We need the rotating top of an outrunner motor for a spraying drone, 1,200 a year. Heights are from the motor's foot, on the rotor's axis.

- A steel ring, 92 mm outside and 89 mm bore, has its upper end at 28 mm and is bonded on. The magnets inside it end at 26 mm.
- The fixed windings are 80 mm across and reach 28.5 mm.
- A 12.03 mm shaft is pressed through the middle, and its 16 mm head rests on the top face at 40 mm.
- A spacer, 15.5 mm across, bears from below at 32.5 mm.
- The propeller hub sits on the top face with four M3 screws on a 28 mm circle.

The bell passes 5 N m of torque and 150 N of lift at up to 4,400 rpm. It must run true and let the windings' heat out. Field dust and drizzle are normal.

Running true decides the process: bore, top face and ring seat are all turned about one axis, from 6061-T6, with the holes and vents milled afterwards. Aluminium keeps the spinning mass low, and the steel ring does the magnetic work.

A lip of 88.94 mm enters the ring by 2 mm, down to the magnets, and centres it for bonding. The ceiling lies at 32.5 mm, 4 mm over the windings, and the disc above it tapers from 4 mm thick at the boss to 2.5 mm at the rim.

In the middle a 36 mm boss rises to 40 mm. It is 7.5 mm from ceiling to top face, which gives the shaft 7.1 mm of press length below the bore's 0.4 mm chamfer, and the hub's screws holes that are tapped right through, 2.5 times their diameter. At 5 N m each screw sees 5 / 0.014 / 4 = 89 N.

Twelve slots, 3 mm high, are cut through the rim just under the ceiling, where warm air collects. The ribs left between them are about 6 mm wide at the outside. The bell is anodised.

CAD program (CadQuery, mm):

```python
"""Bell."""

import cadquery as cq

MOTOR_D = 92
BEARING_BORE = 12
STATOR_H = 20
STATOR_Z = 6
RING_BORE = 89
RING_Z = (4, 28)
BELL_BORE, BELL_CEILING, BELL_RIM, BELL_BOSS_D, BELL_TOP = 86, 32.5, 35, 36, 40
VENTS, VENT_H, VENT_CUTTER, VENT_DEPTH = 12, 3, 25, 4.5
HUB_PCD = 28
BELL_LIP = STATOR_Z + STATOR_H
BELL_OUTSIDE = [(BELL_BOSS_D / 2 - 0.5, BELL_TOP), (BELL_BOSS_D / 2, BELL_TOP - 0.5), (BELL_BOSS_D / 2, BELL_RIM + 1.5), (MOTOR_D / 2 - 1, BELL_RIM), (MOTOR_D / 2, BELL_RIM - 1), (MOTOR_D / 2, RING_Z[1])]
BELL_SPIGOT = [(RING_BORE / 2 - 0.33, BELL_LIP), (RING_BORE / 2 - 0.03, BELL_LIP + 0.3), (RING_BORE / 2 - 0.03, RING_Z[1])]
BELL_INSIDE = [(BELL_BORE / 2, BELL_LIP), (BELL_BORE / 2, BELL_CEILING), (BEARING_BORE / 2, BELL_CEILING)]


def half_section(points):
    """Radius and height of a turned piece, ready to revolve about Z."""
    return cq.Workplane("XZ").polyline(points).close()


vents = (
    cq.Workplane("XY", origin=(0, 0, BELL_CEILING))
    .polarArray((MOTOR_D + VENT_CUTTER) / 2 - VENT_DEPTH, 0, 360, VENTS)
    .circle(VENT_CUTTER / 2)
    .extrude(-VENT_H)
)

bell_holes = (
    cq.Workplane("XY", origin=(0, 0, BELL_TOP))
    .polarArray(HUB_PCD / 2, 45, 360, 4)
    .circle(3 / 2)
    .extrude(BELL_CEILING - BELL_TOP)
)

bell = (
    half_section([*BELL_OUTSIDE, *reversed(BELL_SPIGOT), *BELL_INSIDE, (BEARING_BORE / 2, BELL_TOP - 0.4), (BEARING_BORE / 2 + 0.4, BELL_TOP)])
    .revolve(360, (0, 0, 0), (0, 1, 0))
    .cut(vents)
    .cut(bell_holes)
)

result = bell
```
